A toy robot's helmet needs a coloured visor with two eyes that show without printing; 300,000 are needed a year. It sits in a recess 0.6 mm deep in the domed face, which is 33 mm wide and reaches 17.8 mm ahead of the seam. The recess is 26.8 mm wide and runs from 92.6 to 106.6 mm above the floor, with a notch in the middle of its top and bottom edges. Two 2.4 mm holes pass straight back through the helmet, 6 mm either side of the centre plane and 99.3 mm up, and end inside on flat seats 13.6 mm ahead of the seam. A child may pull on the visor with 90 N, and nothing may come loose.

The colour has to come from the material, so this is a separate ABS moulding. It is a 1.1 mm skin that follows the curve of the recess with 0.1 mm of gap behind and around it. Its face therefore stands 0.6 mm proud of the helmet.

The eyes are raised rings, 5.9 mm across, 0.7 mm wide and 0.3 mm high. They need no second operation.

Two 2.2 mm pegs behind the eyes pass through the helmet's holes. Their ends are staked to heads 4 mm across and 0.9 mm thick, so there is no glue or screw. Under 90 N the two pegs share 7.6 mm², which gives 12 MPa. If one peg took it all, it would see 24 MPa, still below the yield of ABS at about 42.

The model, in CadQuery:

```python
"""Visor."""

import math
import cadquery as cq

REACH = 40  # longer than any half of the figure is deep
HEAD_Z, HEAD_W, HEAD_UP, HEAD_DOWN, HEAD_FRONT, HEAD_REAR, JAW = 100.5, 17.4, 18.7, 12.6, 17.8, 16.4, 0.17
RELIEF = 0.6
VISOR = [[(3.2, 93.6)], [(4.2, 92.6)], [(9.8, 92.6), (12.4, 96), (13.4, 100), (13.2, 103.6)], [(6.6, 106.6)], [(5.7, 105.6)]]
EYE_X, EYE_Z, EYE_D, EYE_LINE, EYE_RISE = 6, 99.3, 5.9, 0.7, 0.3
INSERT_T, INSERT_GAP = 1.1, 0.1
PEG_D = 2.2
STAKE_D = 4
STAKE_H = 0.9
PEGS = [(-EYE_X, -13.6, EYE_Z), (EYE_X, -13.6, EYE_Z)]  # x, y of the seat inside, z
ALONG_X = cq.Plane(origin=(0, 0, 0), xDir=(0, 0, 1), normal=(-1, 0, 0))


def spaced(rows, count):
    """Rows at even steps along smooth curves through the given ones."""
    steps = [math.hypot(b[0] - a[0], max(abs(v - u) for u, v in zip(a[1:5], b[1:5]))) for a, b in zip(rows, rows[1:])]
    run = [0]
    for step in steps:
        run.append(run[-1] + step)
    rates = [[(v - u) / h for u, v in zip(a, b)] for a, b, h in zip(rows, rows[1:], steps)]
    slopes = [rates[0], *([math.copysign(min(abs(p * k + q * h) / (h + k), 2.5 * abs(p), 2.5 * abs(q)), p) if p * q > 0 else 0
                           for p, q in zip(a, b)] for a, b, h, k in zip(rates, rates[1:], steps, steps[1:])), rates[-1]]
    out = []
    for s in (run[-1] * i / (count - 1) for i in range(count)):
        k = min(sum(v <= s for v in run), len(steps)) - 1
        t, h = (s - run[k]) / steps[k], steps[k]
        out.append([(1 + 2 * t) * (1 - t) ** 2 * a + t * (1 - t) ** 2 * h * p + t * t * (3 - 2 * t) * b + t * t * (t - 1) * h * q
                    for a, b, p, q in zip(rows[k], rows[k + 1], slopes[k], slopes[k + 1])])
    return out


def grown(rows, by):
    """The rows of a body whose surface lies `by` further out; negative for the room inside a wall."""
    fine, way, out = spaced(rows, 800), math.copysign(1, by), []
    heights = [row[0] for row in fine]
    first, last = heights[0] - 0.9 * by, heights[-1] + 0.9 * by
    for z in (first + (last - first) * (1 - math.cos(math.pi * i / 200)) / 2 for i in range(201)):
        near = [(row, math.sqrt(by**2 - (row[0] - z) ** 2)) for row in fine if abs(row[0] - z) < abs(by)]
        sizes = [s * way * max(s * way * row[i] + d for row, d in near) for i, s in ((1, -1), (2, 1), (3, 1), (4, 1))]
        if min(sizes[1] - sizes[0], 2 * sizes[2], 2 * sizes[3]) > 1.5 and (by > 0 or first - 0.1 * by <= z <= last + 0.1 * by):
            out.append([z, *sizes, *fine[min(sum(h <= z for h in heights), len(fine) - 1)][5:]])
    return out


def ring(z, x0, x1, front, rear, full_front, full_rear, jaw=0):
    """A section that is widest on the seam, so that both halves draw."""

    def point(step):
        quarter, t = divmod(step % 24 / 6, 1)
        x, y, k = ((x0, -front, full_front + jaw), (x1, -front, full_front), (x1, rear, full_rear), (x0, rear, full_rear))[int(quarter)]
        t = 1 - t if quarter % 2 else t
        across, deep = (1 - t) ** 2 * (1 + 2 * t) + 3 * k * t * t * (1 - t), t * t * (3 - 2 * t) + 3 * k * t * (1 - t) ** 2
        return cq.Vector((x0 + x1) / 2 * (1 - across) + x * across, y * deep, z)

    def arc(first, last):
        ways = [(point(first + 0.01) - point(first)) * 100, (point(last) - point(last - 0.01)) * 100]
        return cq.Edge.makeSpline([point(i) for i in range(first, last + 1)], tangents=ways,
                                  parameters=list(range(last - first + 1)), scale=False)

    return cq.Wire.assembleEdges([arc(-2, 14), arc(14, 17), arc(17, 22)])


def form(rows, by, count=20):
    """A smooth body through rows."""
    rows = spaced(grown(rows, by), count)
    # A short straight run of close sections at each end keeps the loft from curling there
    start, end = ([[u + (v - u) * i / 12 for u, v in zip(a, b)] for i in range(9)] for a, b in (rows[:2], rows[:-3:-1]))
    return cq.Solid.makeLoft([ring(*row) for row in start + rows[1:-1] + end[::-1]])


def head(by):
    rows = []
    for t in map(math.radians, range(-72, 73, 12)):
        c = math.cos(t)
        rows.append((HEAD_W * math.sin(t), HEAD_Z - HEAD_DOWN * c**0.7, HEAD_Z + HEAD_UP * c**1.05,
                     HEAD_FRONT * c**0.95, HEAD_REAR * c**0.95, 0.6, 0.57, JAW * c**3))
    return cq.Workplane(obj=form(rows, by).moved(cq.Location(ALONG_X)))


def insert_outline(inset, start):
    runs = VISOR + [[(-x, z) for x, z in reversed(run)] for run in reversed(VISOR)]
    sketch = cq.Workplane("XZ", origin=(0, -start, 0)).moveTo(*runs[0][0])
    for run in runs[1:]:
        sketch = sketch.lineTo(*run[0])
        if len(run) > 1:
            sketch = sketch.spline(run[1:], includeCurrent=True)
    wire = sketch.close().offset2D(-inset).val()
    return cq.Wire.assembleEdges([
        cq.Edge.makeSpline([edge.positionAt(i / 12) for i in range(13)]) if edge.geomType() == "OFFSET" else edge
        for edge in wire.Edges()
    ])


def insert_bed(up=0):
    """The surface that an insert lies on, or one `up` above it."""
    return head(up - RELIEF)


def peg(x, y, z):
    """An insert's peg through the front shell, staked to a flat head."""
    r, wide, narrow = PEG_D / 2, STAKE_D / 2, STAKE_D / 2 - 0.4
    profile = [(0, -STAKE_H), (narrow, -STAKE_H), (wide, 0), (r, 0), (r + 0.1, 10), (0, 10)]
    return (
        cq.Workplane("XY", origin=(x, y, z))
        .polyline([(across, -h) for across, h in profile])
        .close()
        .revolve(360, (0, 0), (0, 1))
        .rotate((x, y, z), (x, y - 1, z), 37)
    )


def make_visor():
    """A coloured panel that follows the skin, with pegs behind it."""
    start = 3
    window = cq.Workplane(
        obj=cq.Solid.extrudeLinear(insert_outline(INSERT_GAP, start), [], cq.Vector(0, start - REACH, 0))
    )

    behind = insert_bed(INSERT_GAP)
    for at in PEGS:
        behind = behind.cut(peg(*at))

    crown = insert_bed(INSERT_GAP + INSERT_T + EYE_RISE)
    eyes = (
        cq.Workplane("XZ", origin=(0, -15, 0))
        .pushPoints([(-EYE_X, EYE_Z), (EYE_X, EYE_Z)])
        .circle(EYE_D / 2)
        .circle(EYE_D / 2 - EYE_LINE)
        .extrude(REACH - 15)
    )

    return (
        window.intersect(insert_bed(INSERT_GAP + INSERT_T))
        .union(crown.intersect(eyes))
        .cut(behind)
    )


result = make_visor()
```
